Each fork of a driverless stacker needs a closed front end that pushes into pallets and holds a sensor looking ahead. Sizes are from the fork's centre line and its front edge.

- The deck above is 180 mm wide up to 138 mm behind the front edge. From there each side runs in at 16°, to a front about 101 mm wide with 18 mm corner radii.
- Under the deck hang two side bars, 50 mm high and flush with its edges. They end where the taper begins, cut square to it.
- The sensor has an M18 × 1 barrel with 42 mm of thread. Its lens should sit slightly behind the front face, and a nut locks it from inside.
- The nose strikes pallets and posts in daily use.
- 300 a year.

A strip 50 mm high carries the side bars' line round the front, so the fork is closed on three sides and has no ledge to catch a pallet. It is laser-cut from 8 mm mild steel and bent twice, by 74° each. That takes no tool beyond the press brake.

The inside radius of 10 mm and the 8 mm thickness give 18 mm outside, the same as the deck's corners, so the weld follows one edge. The strip's ends are square to the taper and meet the bars' cut ends flat.

The thickness serves the sensor too. An M18 × 1 thread through the middle of the front has eight turns, and the sensor can be screwed in until its lens lies 2 mm behind the face, which leaves six turns to hold the barrel. Knocks then land on the steel.

The model, in FreeCAD:

```python
"""Fork nose.

x = 0 is the fork's centre line; y runs forward, with the front edge at y = 1298; z = 0 is the strip's mid-height, 25 mm under the deck.
"""

import math
import FreeCAD as App
import Part
from FreeCAD import Vector


def tan(angle):
    return math.tan(math.radians(angle))


FORK_W, FORK_T, BAR_H = 180, 8, 50
FORK_TAPER, FORK_TIP, NOSE_ANGLE, NOSE_R = 1160, 1298, 16, 10
TIP_THREAD = (18, 1)


def round_off(shape, radius, y):
    """Rounds the upright edges that lie at the given y."""
    edges = [e for e in shape.Edges if abs(e.CenterOfMass.z) < 0.01 and abs(e.CenterOfMass.y - y) < 0.01]
    return shape.makeFillet(radius, edges)


half, tip = FORK_W / 2, FORK_W / 2 - (FORK_TIP - FORK_TAPER) * tan(NOSE_ANGLE)
angle = math.radians(NOSE_ANGLE)
inner_half, inner_taper = half - FORK_T * math.cos(angle), FORK_TAPER - FORK_T * math.sin(angle)
inner_tip = tip - FORK_T * tan((90 - NOSE_ANGLE) / 2)

outer = [(half, FORK_TAPER), (tip, FORK_TIP), (-tip, FORK_TIP), (-half, FORK_TAPER)]
inner = [(-inner_half, inner_taper), (-inner_tip, FORK_TIP - FORK_T), (inner_tip, FORK_TIP - FORK_T), (inner_half, inner_taper)]
points = [Vector(x, y, -BAR_H / 2) for x, y in outer + inner]
part = Part.Face(Part.makePolygon(points + points[:1])).extrude(Vector(0, 0, BAR_H))

# radius is the inside one
part = round_off(part, NOSE_R, FORK_TIP - FORK_T)
part = round_off(part, NOSE_R + FORK_T, FORK_TIP)

part = part.cut(Part.makeCylinder(TIP_THREAD[0] / 2, FORK_T, Vector(0, FORK_TIP - FORK_T, 0), Vector(0, 1, 0)))

result = part
Part.show(result)
```
